Four uprights carry a deck with a 65 kg robot torso above a wheeled base; eight are needed a year. Taking the centre of the post's foot as datum, the base's top is at z = 0 and the deck's underside at z = 845 mm. One M8 screw comes down through the deck, 20 mm from the post's axis in both directions. Flat plates tie the post to its neighbours with M8 screws 20 mm either side of its centreline, 20 and 60 mm above the foot and the same distances below the top. A 300 N push on the torso loads a post with about 680 N up or down, besides the weight.

Everything that meets this post uses M8 screws in two rows, 20 mm off the centreline. A slotted 80 × 80 profile in 6063 has its slots exactly there on all four sides, so no side hole has to be drilled and the plates can be shifted to square up the frame. A 40 mm profile would offer only one row.

The piece is sawn square to 845 mm. The deck's screw falls on one of the profile's four cores. Their 6.8 mm holes are already the tapping size for M8, so one core gets a thread 24 mm deep at each end. The load of 680 N is small for this section; the width comes from the joints.

The part in build123d (millimetres):

```python
"""Pedestal post."""

from math import cos, radians, tan
from types import SimpleNamespace
from build123d import *

def grid(xs, ys):
    return [(x, y) for x in xs for y in ys]


def both(v):
    return (-v, v)


BASE_TOP = 150
POST_AT = 160
POST_TOP = 995
LONG_RAIL_X = 340
BASE_X = 735
BASE_Y = 940
GANTRY_X, GANTRY_Y, BEAM_Z, LEAN, POST_FOOT = 735, 255, 1840, 9, 90
GANTRY_POST = (BEAM_Z - 40 - POST_FOOT) / cos(radians(LEAN))
SIDE_RAILS = {"Upper side rail": 1220, "Middle side rail": 570, "Lower side rail": 155}
BRACE_LEAN = 30
BRACE = (BEAM_Z - 40 - SIDE_RAILS["Upper side rail"] - 20) / cos(radians(BRACE_LEAN))
TOP = (Align.CENTER, Align.CENTER, Align.MAX)


def across(axis, at):
    """The plane across an axis; its sketch coordinates are (y, z) for X, (x, z) for Y and (x, y) for Z."""
    return {"X": Plane.YZ.offset(at), "Y": Plane.XZ.offset(-at), "Z": Plane.XY.offset(at)}[axis]


def rounded(plane, corners):
    """The sketch of an outline; a third number rounds that corner."""
    with BuildSketch(plane) as outline:
        Polygon(*[c[:2] for c in corners], align=None)
        for c in corners:
            if len(c) > 2 and c[2]:
                fillet(outline.vertices().sort_by_distance((*c[:2], 0))[0], c[2])
    return outline.sketch


def prism(axis, span, corners, mode=Mode.ADD):
    """An outline drawn along an axis over a span."""
    extrude(rounded(across(axis, span[0]), corners), span[1] - span[0], dir=[float(a == axis) for a in "XYZ"], mode=mode)


def on(face, at, spots=((0, 0),)):
    """Places on a face that looks along "+X", "-Z" and so on; spots are in the other two coordinates, in their order."""
    k, sign = "XYZ".index(face[1]), 1 if face[0] == "+" else -1
    turn = [(0, 90 * sign, 0), (-90 * sign, 0, 0), (90 - 90 * sign, 0, 0)][k]
    return [Location((*spot[:k], at, *spot[k:]), turn) for spot in spots]


def drilled(places, d, depth):
    with Locations(*places):
        Cylinder(d / 2, depth, align=TOP, mode=Mode.SUBTRACT)


SLOT = [(4.1, 0), (4.1, 4.3), (10, 4.3), (10, 6.5), (4.3, 12.2)]  # half of an 8 mm slot of the 40 series: across, deep
CORE = 6.8


def profile_section(w, h):
    """The outline and the hollows of a slotted profile, as lists of corners."""
    outline, hollows = [], []
    for k, (long, deep) in enumerate(((w, h), (h, w), (w, h), (h, w))):
        spin = lambda u, v: [(u, v), (-v, u), (-u, -v), (v, -u)][k]
        outline += [spin(-long / 2 + 2, -deep / 2)]
        for at in range(20 - long // 2, long // 2, 40):
            outline += [spin(at - u, v - deep / 2) for u, v in SLOT] + [spin(at + u, v - deep / 2) for u, v in SLOT[::-1]]
        outline += [spin(long / 2 - 2, -deep / 2)]
        hollows += [[spin(long / 2 - u, v - deep / 2) for u, v in ((2.2, 2.2), (2.2, 8), (8, 8), (8, 2.2))]]
    if (w, h) == (40, 80):
        hollows += [[(x * u, x * v) for x in (1, -1) for u, v in ((17.5, -8), (17.5, 8), (12, 8), (6, 13), (-6, 13), (-12, 8))[: 6]]]
    if (w, h) == (80, 80):
        hollows += [[[(u, v), (-v, u), (-u, -v), (v, -u)][k] for k in range(4) for u,
                     v in ((25, -13), (31, -8), (37.5, -8), (37.5, 8), (31, 8), (25, 13), (13, 13))]]
    return outline, hollows


def cores(w, h):
    return grid(range(20 - w // 2, w // 2, 40), range(20 - h // 2, h // 2, 40))


def side_rail_half(z):
    return GANTRY_Y + (BEAM_Z - 40 - z) * tan(radians(LEAN)) - 40 / cos(radians(LEAN))


def member(w, h, long, bevels=(0, 0), taps=()):
    """bevels: the slope of each end over y; taps: cores with M8 at both ends."""
    return SimpleNamespace(w=w, h=h, long=long, bevels=bevels, taps=taps)


MEMBERS = {
    "Pedestal post": member(80, 80, POST_TOP - BASE_TOP, taps=[(20, 20)]),
    "Pedestal rail": member(80, 80, 2 * POST_AT - 80),
    "Post packer": member(40, 80, 80),  # under the front half of a rear post, behind its plate
    "Base middle rail": member(40, 80, 2 * LONG_RAIL_X - 40),
    "Base end rail": member(40, 80, BASE_X - LONG_RAIL_X - 20),
    "Base long rail": member(40, 80, 2 * BASE_Y),
    "Gantry post": member(80, 80, GANTRY_POST, (-LEAN, -LEAN)),
    "Long beam": member(80, 80, 2 * GANTRY_X + 80, taps=cores(80, 80)),
    "Side beam": member(80, 80, 2 * GANTRY_Y - 80),
    "Cross beam": member(40, 80, 2 * GANTRY_X - 80),
    "Brace": member(40, 40, BRACE, (-BRACE_LEAN, -BRACE_LEAN)),
    **{name: member(40, 40, 2 * side_rail_half(z), (LEAN, -LEAN)) for name, z in SIDE_RAILS.items()},
}
CORE_THREAD = 24
m = MEMBERS["Pedestal post"]

outline, hollows = profile_section(m.w, m.h)
lo, hi = (tan(radians(a)) * m.h for a in m.bevels)
with BuildPart() as p:
    with BuildSketch(Plane.XY.offset(-m.h)):
        Polygon(*outline, align=None)
        for hollow in hollows:
            Polygon(*hollow, align=None, mode=Mode.SUBTRACT)
        with Locations(*cores(m.w, m.h)):
            Circle(CORE / 2, mode=Mode.SUBTRACT)
    extrude(amount=m.long + 2 * m.h)
    prism("X", both(m.w), [(-m.h, -lo), (m.h, lo), (m.h, m.long + hi), (-m.h, m.long - hi)], Mode.INTERSECT)
    if m.taps:
        drilled(on("+Z", m.long, m.taps) + on("-Z", 0, m.taps), 8, CORE_THREAD)

result = p.part
```
